- Joins a right-angle gearhead to the back of a cycloidal reducer and keeps the two in line.
- Datum: the reducer's rear face and axis. It has a 146.4 mm bore and six M6 threads on a 162 mm circle. Inside the bore, a 30 mm input sleeve ends 0.2 mm short of the face, and a turning carrier starts 8 mm in.
- The gearhead has a 40 mm pilot, 3 mm high, and four M5 threads, 10 mm deep, on a 52 mm circle, at 45 degrees to its motor arm. The arm points midway between two of the M6 threads. Its 14 mm shaft is 35 mm long; a 20 mm shoulder covers the first 12 mm and must not press on the sleeve.
- The assembly enters through a 180 mm bore.
- Torque 22 N m; gearhead and motor weigh 3.7 kg.
- Yearly need: 20.

The shoulder on the gearhead's shaft is 12 mm long, so a 12 mm plate keeps it 0.2 mm off the input sleeve and still lets about 22 mm of shaft enter. The usual tolerance of ±0.2 mm could close that gap, so the plate must be 12.0 to 12.1 mm thick between the reducer's face and the gearhead's.

Alignment matters most. The 146.36 mm pilot for the reducer and the 40 mm seat for the gearhead are turned in one chucking. The pilot is 4 mm high and stays 4 mm short of the carrier. The 40 mm hole runs right through, and so clears the 30 mm sleeve as well.

The gearhead's screws come from the reducer's side, with their heads sunk 8 mm so that they can't touch the carrier. Six 6.6 mm holes take the outer screws. The rim is 176 mm across and passes the 180 mm bore. At 22 N m, anodised aluminium is strong enough and keeps weight off the arm.

The part in CadQuery (millimetres):

```python
"""Yaw adapter."""

import cadquery as cq

FIT = 0.02
LEAD = 1
PILOT = 3
RUN = 0.2

# reducer
INNER_R, BODY_R, PLATE = 73, 90, 12
REAR_R, REAR_COUNT, REAR_CLEAR = 81, 6, 6.6

# gearhead
GEARHEAD_PILOT, GEARHEAD_CIRCLE = 40, 52
SCREW_CLEAR, SCREW_COUNTERBORE = 5.5, 10

# the plate between a reducer and its gearhead; z = 0 is the reducer's rear
pilot, rim = INNER_R + RUN - FIT, BODY_R - 2
thick = PLATE + PILOT + 1
outside = [(rim - LEAD, -PLATE), (rim, LEAD - PLATE), (rim, 0), (pilot, 0), (pilot, PILOT + 1 - LEAD), (pilot - LEAD, PILOT + 1)]
inside = [(GEARHEAD_PILOT / 2 + LEAD / 2, -PLATE), (GEARHEAD_PILOT / 2, LEAD / 2 - PLATE), (GEARHEAD_PILOT / 2, PILOT + 1)]

result = (
    cq.Workplane("XZ")
    .polyline(outside + inside[::-1])
    .close()
    .revolve(360, (0, 0), (0, 1))
    # reducer's rear screws
    .faces("<Z")
    .workplane(origin=(0, 0, 0))
    .polarArray(REAR_R, 0, 360, REAR_COUNT)
    .hole(REAR_CLEAR)
    # gearhead screws, sunk from the pilot side
    .faces(">Z")
    .workplane(origin=(0, 0, 0))
    .polarArray(GEARHEAD_CIRCLE / 2, 45, 360, 4)
    .cboreHole(SCREW_CLEAR, SCREW_COUNTERBORE, thick - 8)
)
```
